Screw heads at the knee joints of an exercise machine sit right beside the patient's leg. A smooth cover is wanted that fits the joint on either side. Two per machine, so 600 a year.

- It sits on a flat round hub face of 35 mm radius, the datum.
- Two M4 threads in the hub, 23 mm either side of its centre, through metal 7.9 mm thick.
- Under it on one side: a central screw head, 18 mm diameter, 5.1 mm high.
- Under it on the other side: three heads, 10.5 mm diameter and 3.3 mm high, on a 20 mm radius at 30°, 150° and 270° from the line through the threads.
- Its own screws must not stand out toward the skin.
- Knocks and disinfectant; no working load.

One shape has to clear both sets of heads. The tallest is 5.1 mm, so the inside is 6 mm deep; with a 2 mm top the cap stands 8 mm high. Its 33 mm radius keeps it just inside the hub's edge, and the outer rim is rounded 2 mm for the skin.

Two 11 mm bosses reach down to the hub face at the threads. They pass the nearest 10.5 mm head with about 0.7 mm to spare, so they cannot be much thicker. Each screw head sits in a 7.5 mm recess on a seat 3 mm above the hub. An M4 x 10 cap screw then ends 1 mm below the cap's top and reaches 7 mm into the metal.

It is injection moulded in ABS, parted at the rim. The top and rim are 2 mm thick, with 1° of draft and a 1 mm radius inside the top corner.

The model, in FreeCAD:

```python
"""Hub cap."""

import math

import FreeCAD as App
import Part
from FreeCAD import Vector

UP = Vector(0, 0, 1)
DOWN = Vector(0, 0, -1)
CLEAR = {2: 2.4, 3: 3.4, 4: 4.5, 5: 5.5, 6: 6.6, 8: 9}  # ISO 273 medium

CAP_R, CAP_H, CAP_POCKET, CAP_SEAT = 33, 8, 6, 3
CAP_FILLET = (CAP_H - CAP_POCKET) / 2  # inside, half the wall
CAP_SCREWS = [(-23, 0), (23, 0)]
BOSS_DRAFT = 1


def bore(diameter, depth, at):
    return Part.makeCylinder(diameter / 2, depth, at, DOWN)


def post(diameter, length, tip, direction):
    """A drafted round boss or core pin, with that diameter at its tip, which grows along direction."""
    base_r = diameter / 2 + length * math.tan(math.radians(BOSS_DRAFT))
    return Part.makeCone(diameter / 2, base_r, length, tip, direction)


cap = post(2 * CAP_R, CAP_H, Vector(0, 0, CAP_H), DOWN)
cap = cap.makeFillet(2, [e for e in cap.Edges if abs(e.CenterOfMass.z - CAP_H) < 0.01])
cap = cap.cut(post(2 * (CAP_R - CAP_H + CAP_POCKET), CAP_POCKET, Vector(0, 0, CAP_POCKET), DOWN))
cap = cap.multiFuse([post(11, CAP_POCKET, Vector(*at, 0), UP) for at in CAP_SCREWS]).removeSplitter()
cap = cap.makeFillet(CAP_FILLET, [e for e in cap.Edges if abs(e.CenterOfMass.z - CAP_POCKET) < 0.01])
for at in CAP_SCREWS:
    seat = Vector(*at, CAP_SEAT)
    cap = cap.cut(post(7.5, CAP_H, seat, UP))
    cap = cap.cut(bore(CLEAR[4], CAP_SEAT, seat))

result = cap
Part.show(result)
```
